- Holds the stator and front bearing of a frameless motor, so that the motor can be built on the bench and slid into a robot joint from behind.
- All z from the joint's centre, positive toward the gear.
- Joint housing: bulkhead from z = −4.6 to −18.6 with a 104 H7 bore, and four M5 threads on a 130 mm circle. The barrel behind is 160 inside.
- Stator: 115 across, z = −29.1 to −54.1; windings reach 6.5 further at both ends, 109.4 across.
- Front bearing 40 × 52 × 7, its rear face at z = −21.1. Shaft seal 40 × 47 × 4, its front at z = −9.1, keeps gear grease out.
- Rear end shield: 140 across, rim face at z = −63.6, with a 115.06 pilot 2 mm long. M5 tie screws run from it to the bulkhead.
- The gear's cam turns in front of z = −5.6.
- Peak motor torque is 12 N m; stator heat must reach the housing. 400 needed yearly.

Bearing, stator and housing must share one axis, since the rotor runs close inside the stator. Every surface is round, so this is a lathe part, turned from 6061 bar in two set-ups. Aluminium also leads the stator's heat forward to the bulkhead.

The front pilot is 103.98 across and fits the bulkhead's bore. A flange, 140 across and 3 thick, lies against its back and has four 5.5 holes for the tie screws. These pass outside the 121 mm barrel with 65 − 2.5 − 60.5 = 2 mm to spare.

The stator seat is 115.04, which leaves a thin bond line and a 3 mm wall. Peak torque loads the bond with 12,000 / (57.5 × π × 115 × 25) = 0.02 MPa, so no key is needed. The same bore takes the end shield's pilot with a light press. A 1 mm lip separates bearing and seal.

The model, in build123d:

```python
"""Large motor can."""

from math import cos, degrees, radians, sin
from types import SimpleNamespace
from build123d import *

JOINT_SIZES = dict(
    name=("Large", "Middle", "Small"),
    # skin
    d=(168, 128, 102),
    front=(52, 40, 34),  # where the band begins
    band=(46, 40, 24),
    port=(102, 78, 58),  # the port's shoulder
    seam=(70, 54, 44),  # where the cap begins, on the axis
    back=(126, 103, 84),  # the cap's crown
    crown_l=(122, 94, 76),
    crown_w=(80, 62, 48),
    wall=(4, 4, 3.5),
    shoulder_w=(8.3, 6.3, 5.3),  # the machined ring round the nose, which runs on under the port
    cheeks=((96, 152), (), ()),  # the width between the port's thickened sides, on the axis and at the flange
    coves=((4, 6), (), ()),  # the radii from the bulkhead into the barrel, before and behind it
    # coupling of a spigot in a socket
    socket=(154, 115, 90),
    socket_depth=(16, 14, 11),
    socket_play=(0.1, 0.07, 0.06),
    spigot_bore=(136, 100, 78),
    web=(7, 6, 5),
    coupling_m=(6, 5, 4),
    coupling_n=(16, 12, 6),
    coupling_row=(9.5, 8.5, 6),  # from the shoulder
    coupling_l=(14, 12, 10),
    dowel=(5, 4, 3),
    dowel_l=(12, 12, 10),
    # crossed roller bearing
    roller_id=(70, 60, 40),
    roller_od=(100, 90, 65),
    roller_w=(13, 13, 10),
    roller_pitch=(84.2, 74.2, 52),
    roller=(4.9, 4.9, 3.8),
    hub_neck=(80, 70, 48),
    hub_web=(13, 8, 5),
    hub_fillet=(3.5, 2.5, 2.5),
    hub_seal_w=(5, 5, 4),
    hub_recess=(4, 3, 2.5),  # the pressure ring fills it
    journal_play=(0.04, 0.03, 0.02),  # the hub's screws swell the journal by as much
    plate_t=(5, 5, 4),
    ledge_gusset=(2, 0.5, 2),  # under the bearing's ledge in the gear case
    # strain wave cup set
    gear=(40, 32, 25),
    ratio=(120, 100, 100),
    spline_od=(135, 110, 85),
    spline_w=(17, 14, 10),
    spline_pcd=(120, 100, 75),
    cup_l=(28.6, 23.8, 21.8),
    boss=(64, 52, 40),
    boss_t=(8.5, 6.8, 5.3),
    boss_bore=(32, 26, 20),
    boss_pcd=(50, 40, 30),
    gear_m=(6, 5, 4),
    case_screw_l=(80, 70, 60),
    hub_m=(10, 8, 5),
    hub_screw_l=(60, 50, 40),
    torque_pin=(5, 4, 3),
    torque_pin_l=(28, 24, 20),
    bulkhead=(14, 12, 12),
    # frameless motor
    stator_od=(115, 85, 60),
    stator_id=(87, 63, 43),
    stack=(25, 23, 10),
    winding=(6.5, 5.5, 4.5),
    rim=(2.8, 2.2, 1.8),
    rotor_id=(72, 51, 33),
    slots=(24, 18, 18),
    poles=(28, 20, 20),
    lead=(2.6, 2, 1.4),
    pilot=(104, 84, 66),
    shield_t=(5, 5, 4),
    tie_m=(5, 4, 3),
    tie_pcd=(130, 98, 73),
    tie_l=(60, 55, 35),
    # motor shaft and cable tube
    shaft=(40, 35, 30),
    shaft_bore=(28, 23, 20),
    bearing_od=(52, 47, 37),
    bearing_w=(7, 7, 4),
    bearing_back=(16.5, 14.5, 11.5),  # from the gear's seat
    key=(3, 3, 2),
    key_l=(10, 10, 8),
    clip_groove=(33, 28.6, 23.9),  # DIN 471
    clip_t=(1.5, 1.5, 1.2),
    clip_lug=(5.6, 5, 4.4),
    tube=(25, 20, 17),
    tube_bore=(21, 16, 14),
    tube_bearing_od=(32, 27, 23),
    # brake and drive board
    brake_d=(108, 82, 64),
    brake_h=(20, 14, 11),
    brake_m=(4, 3, 3),
    brake_screw_l=(25, 20, 16),
    motor_ring_od=(56, 56, 45),
    output_ring_od=(56, 45, 45),
    board_d=(112, 88, 70),
    stage_r=(45.8, 33.8, 25.8),  # where the transistors end
    board_pcd=(90, 70, 56),
    post_l=(25, 12, 10),
    shelf_r=(35, 29, 23.5),  # the heat bridge's tip
    shelf_w=(24, 22, 16),
    bridge_screw_r=(62, 46.5, 35),
    bridge_screw_l=(30, 25, 20),
    # terminals and harness
    motor_block=((9, 15, 13.5), (7.6, 10.5, 9), (7.6, 10.5, 9)),  # Phoenix PT 2,5/3-5,0-H and PT 1,5/3-3,5-H: radial, across, high
    motor_pitch=(5, 3.5, 3.5),
    motor_pin_row=(4, 3.1, 3.1),  # from the block's back
    motor_entry=(4.5, 3, 3),  # above the board
    pin=(1, 0.9, 0.9),
    terminal_pitch=(10, 8.2, 8.2),
    lug_d=(7.2, 5.5, 5.5),  # crimp ring lugs 5.5-S3 and 2-MS3
    lug_t=(1, 0.8, 0.8),
    lug_l=(15, 10, 10),  # from the hole to the barrel's end
    barrel_d=(5.6, 4.1, 4.1),
    barrel_l=(6.8, 4.8, 4.8),
    core=(3, 2.6, 2.2),  # a power core of the harness
)
BAND_T = 1.5
BAND_GAP = 1.5
BAND_TAPE = 0.05
NOSE_GAP = 3
LEAD_IN, BREAK = 0.5, 0.3  # chamfers
PILOT_PLAY = 0.02
GLUE_GAP = 0.04
HEAD_PLAY = 0.5
TIE_SCREWS = 4
MOTOR_SEAL_W = 4
SEAL_LIP = 1
RING_FLANGE = 3
MAGNET_OVERHANG = 2
CAN_WALL = 3
CAN_FLANGE = 3
SHIELD_PILOT = 2
SHIM_T = 1
SHIELD_LIP = 1.2
STANDOFF_L = 6
BOARD_T = 1.6
MAGNET_T = 3.4
MAGNET_GAP = 1.4
HARNESS_PLUG, BRAKE_PLUG = (7, 12.8, 2), (6.5, 4.3, 3.5)  # Molex Pico-Lock 1.5 and PicoBlade, mated: radial, across, high
TERMINALS_AT = -31.5
PLUG_INSET, POST_INSET, BLOCK_GAP = 0.8, 4.7, 0.6  # from the board's rim, and behind the transistors
GAP_PAD_SEAT = 2.6
SIGNAL_PITCH = 1.2
STRAND_GAP = 0.3
GUIDE_T = 1.2
GUIDE_GAP = 0.8
ANCHOR_LAP = 1
CLEAR = {3: 3.4, 4: 4.5, 5: 5.5, 6: 6.6, 8: 9, 10: 11}
CAP_HEAD = {3: 5.5, 4: 7, 5: 8.5, 6: 10, 8: 13, 10: 16}  # ISO 4762


def joint_size(column):
    """One column of JOINT_SIZES, with the diameters and levels that follow from it."""
    s = SimpleNamespace(**{key: row[column] for key, row in JOINT_SIZES.items()})
    s.r = s.d / 2
    s.band_bore = s.d - 2 * BAND_T
    s.band_seat = s.band_bore - 2 * BAND_TAPE
    s.nose = s.band_bore - 2 * BAND_GAP
    s.spigot = s.socket - s.socket_play
    s.gear_room = s.nose - 6
    s.bulkhead_r = s.r - s.wall + 1
    s.dowel_r = (s.socket + s.spigot_bore) / 4
    s.teeth_d = 2.54 * s.gear
    s.spline_seat, s.roller_seat = s.spline_od + PILOT_PLAY, s.roller_od + PILOT_PLAY
    s.outer_shim, s.inner_shim = (s.roller_od - 8, s.roller_od - 0.2), (s.roller_id + 0.1, s.hub_neck - 1)
    s.case_od = s.spline_pcd + 2 * s.gear_m
    s.head_seat = CAP_HEAD[s.gear_m] + HEAD_PLAY
    s.pressure_ring = (s.boss_bore - 2 * ANCHOR_LAP, s.boss_pcd + CAP_HEAD[s.hub_m] + 2)
    s.can_od = s.stator_od + 2 * CAN_WALL
    s.shield_od = s.tie_pcd + s.tie_m + 5
    s.cam_seat = s.shaft - 5
    s.shaft_body = s.shaft + 3
    s.has_sleeve = s.rotor_id > s.shaft_body
    s.lead_r = (s.stator_od / 2 - s.rim + s.stator_id / 2 + 1.3) / 2
    s.block_r = s.stage_r + BLOCK_GAP + s.motor_block[0] / 2
    s.motor_poles = [(s.motor_pin_row - s.motor_block[0] / 2, k * s.motor_pitch) for k in (-1, 0, 1)]
    s.plug_r, s.brake_plug_r = (s.board_d / 2 - PLUG_INSET - plug[0] / 2 for plug in (HARNESS_PLUG, BRAKE_PLUG))
    s.terminal_r = s.board_d / 2 - POST_INSET
    s.terminal_angles = [TERMINALS_AT + k * degrees(s.terminal_pitch / s.terminal_r) for k in (-1, 0, 1)]  # plus through the tube, return, plus through the port
    s.board_hole, s.pin_hole = s.tube + 4, s.pin + 0.3
    s.grommet_seat, s.strand_pitch = s.tube_bore + 3, s.core + STRAND_GAP
    s.saddle_w, s.bundle_t = s.core + 5, s.core + SIGNAL_PITCH
    s.leg_r, s.bridge_r, s.slot_r = s.brake_d / 2 + BREAK, s.bridge_screw_r + 4.5, s.stage_r + 2.7
    # levels along the axis, from the output back
    s.z_out = s.front + s.band
    s.z_floor = s.z_out - s.socket_depth
    s.z_web = s.z_floor - s.hub_web
    s.z_nose = s.z_web - NOSE_GAP
    s.z_ring = s.z_web - 1
    s.z_roller_front = s.z_ring - s.gear_m - RING_FLANGE
    s.z_roller = s.z_roller_front - s.roller_w
    s.z_cup = s.z_roller - s.plate_t
    s.z_spline = s.z_cup - s.cup_l
    s.z_seat = s.z_spline - s.spline_w
    s.z_bulkhead = s.z_seat - s.bulkhead
    s.z_cam = s.z_seat - 1
    s.z_bearing = s.z_seat - s.bearing_back
    s.z_can = s.z_bearing + s.bearing_w + SEAL_LIP + MOTOR_SEAL_W
    s.z_stack = s.z_bearing - 1.5 - s.winding
    s.z_rotor = s.z_stack + MAGNET_OVERHANG
    s.rotor_l = s.stack + 2 * MAGNET_OVERHANG
    s.z_winding = s.z_stack - s.stack - s.winding
    s.z_can_end = s.z_winding - 1 - SHIELD_PILOT
    s.z_shield = s.z_can_end - s.shield_t
    s.z_rear_bearing = s.z_shield + SHIELD_LIP + SHIM_T
    s.z_brake = s.z_shield - s.brake_h
    s.z_board = s.z_brake - STANDOFF_L - BOARD_T
    s.z_shelf = s.z_board + BOARD_T + GAP_PAD_SEAT
    s.z_shaft_end = s.z_board + BOARD_T + MAGNET_GAP
    s.z_tube_end = s.z_board - MAGNET_GAP - MAGNET_T
    s.z_guide = s.z_tube_end - GUIDE_GAP - GUIDE_T
    s.z_anchor = s.z_floor + s.hub_m
    s.z_pin = s.z_roller + 1.5 * s.torque_pin
    s.z_keys = ((s.z_cam + s.z_spline) / 2, s.z_shield - s.brake_h / 2)
    return s


LARGE, MIDDLE, SMALL = SIZES = [joint_size(column) for column in range(3)]
DOWN = (Align.CENTER, Align.CENTER, Align.MAX)


def outline(*corners):
    """A half section as (radius, z), from corners (diameter, z) or (diameter, z, chamfer)."""
    points = [Vector(c[0] / 2, c[1]) for c in corners]
    out = []
    for k, (point, corner) in enumerate(zip(points, corners)):
        neighbours = (points[k - 1], points[(k + 1) % len(points)])
        out += [point + (n - point).normalized() * corner[2] for n in neighbours] if len(corner) > 2 else [point]
    return [(round(p.X, 4), round(p.Y, 4)) for p in out]


def sketch(points, plane=Plane.XZ):
    return plane * Face(Wire.make_polygon([Vector(*p) for p in points]))


def polar(radius, angle, z=0):
    return Vector(radius * cos(radians(angle)), radius * sin(radians(angle)), z)


def bolt_circle(pcd, count, z, start=0, flip=False):
    return [Pos(polar(pcd / 2, start + 360 * k / count, z)) * Rot(180 * flip, 0, 0) for k in range(count)]


def bored(places, d, depth):
    with Locations(*places):
        Cylinder(d / 2, depth, align=DOWN, mode=Mode.SUBTRACT)


def tie_holes(s, z):
    return bolt_circle(s.tie_pcd, TIE_SCREWS, z, 45, flip=True)


def motor_can_outline(s):
    seal, lip, seat = s.shaft + 7, s.shaft + 5, s.stator_od + GLUE_GAP
    room = s.stator_od - 2 * s.rim + 2
    z_lip = s.z_can - MOTOR_SEAL_W
    return outline((seal, s.z_can, LEAD_IN), (s.pilot - PILOT_PLAY, s.z_can, LEAD_IN), (s.pilot - PILOT_PLAY, s.z_bulkhead), (s.shield_od, s.z_bulkhead, BREAK),
                   (s.shield_od, s.z_bulkhead - CAN_FLANGE, BREAK), (s.can_od, s.z_bulkhead - CAN_FLANGE), (s.can_od, s.z_can_end, BREAK),
                   (seat, s.z_can_end, BREAK), (seat, s.z_stack), (room, s.z_stack), (room, s.z_bearing), (s.bearing_od, s.z_bearing, LEAD_IN),
                   (s.bearing_od, z_lip - SEAL_LIP), (lip, z_lip - SEAL_LIP), (lip, z_lip), (seal, z_lip))


s = LARGE

with BuildPart() as can:
    revolve(sketch(motor_can_outline(s)), Axis.Z)
    bored(tie_holes(s, s.z_bulkhead - CAN_FLANGE), CLEAR[s.tie_m], CAN_FLANGE)

result = can.part
```
